A hand-moved slider on a pool robot has four positions, 11 mm apart, and must click into each and stay there. This part rides on the slider's plastic carrier and presses sideways on a fixed rack, whose face lies 9.55 mm from the slider's centre line and has V notches 2.8 mm wide and 0.8 mm deep. The carrier offers two grooves, 1.55 mm wide, that run toward the rack from 1.5 mm behind the centre line, with their inner walls 14.95 mm either side of the middle. They are 0.9 mm deep and end at the carrier's edge, 4.5 mm ahead of the centre line; the deck lies 0.3 mm above the carrier. It sits in chlorinated water; 30,000 a year.

One bent wire does the job of a ball, a coil spring and a pocket, and sand cannot jam it. I use 0.6 mm stainless spring wire of grade 316. It replaces the 301 in the product's parts list, which can pit in chlorinated water. 316 is the weaker wire, but a click bends it to only about 470 N/mm², about a third of its strength.

Two legs drop into the carrier's grooves. They stand slightly closer together than the groove walls, 0.05 mm a side, which holds the spring during assembly; afterwards the deck keeps the legs in their grooves, so it needs no fixing. Between them runs a 30.4 mm beam with a V-shaped nose in the middle. All bends have a 1.2 mm radius, so one tool on the wire former makes them.

With its rounded tip the nose of the free spring reaches 10.3 mm from the centre line, just short of the notch's bottom. Once it is fitted, the grooves spread the legs at the carrier's edge, which bows the beam and draws the nose back. That is why the legs stand 15.2 mm from the middle: the nose loses only 0.14 mm and rests on both flanks of the notch. At 15 mm the grooves would spread the legs by 0.25 mm a side and draw the nose back by about 0.67 mm; it would then enter the notch by less than 0.1 mm and hardly click.

Between notches the nose stands 0.75 mm behind its free place. The legs have room to tilt outward in their grooves, so that takes only about 1.3 N. The feel of the click is to be tested.

The part in FreeCAD (millimetres):

```python
"""Detent spring."""

import math

import FreeCAD as App
import Part
from FreeCAD import Vector

DETENT_WIRE = 0.6  # stainless 316
DETENT_HALF = 15.2  # the carrier's grooves spread the legs 0.05 a side; more would draw the nose out of its notch
DETENT_Y = 7
DETENT_NOSE = 3
DETENT_PATH = [(-DETENT_HALF, -1.5), (-DETENT_HALF, DETENT_Y), (-DETENT_NOSE - 0.5, DETENT_Y), (0, DETENT_Y + DETENT_NOSE + 0.5), (DETENT_NOSE + 0.5, DETENT_Y), (DETENT_HALF, DETENT_Y), (DETENT_HALF, -1.5)]
DETENT_BEND = 1.2

points = [Vector(x, y, 0) for x, y in DETENT_PATH]
edges = []
start = points[0]
for before, corner, after in zip(points, points[1:], points[2:]):
    u = (before - corner).normalize()
    v = (after - corner).normalize()
    half = u.getAngle(v) / 2
    setback = DETENT_BEND / math.tan(half)
    bend_start = corner + u * setback
    bend_mid = corner + (u + v).normalize() * (DETENT_BEND / math.sin(half) - DETENT_BEND)
    bend_end = corner + v * setback
    edges.append(Part.LineSegment(start, bend_start).toShape())
    edges.append(Part.Arc(bend_start, bend_mid, bend_end).toShape())
    start = bend_end
edges.append(Part.LineSegment(start, points[-1]).toShape())
path = Part.Wire(edges)

profile = Part.Wire([Part.makeCircle(DETENT_WIRE / 2, points[0], Vector(0, 1, 0))])

result = path.makePipeShell([profile], True, False)
Part.show(result)
```
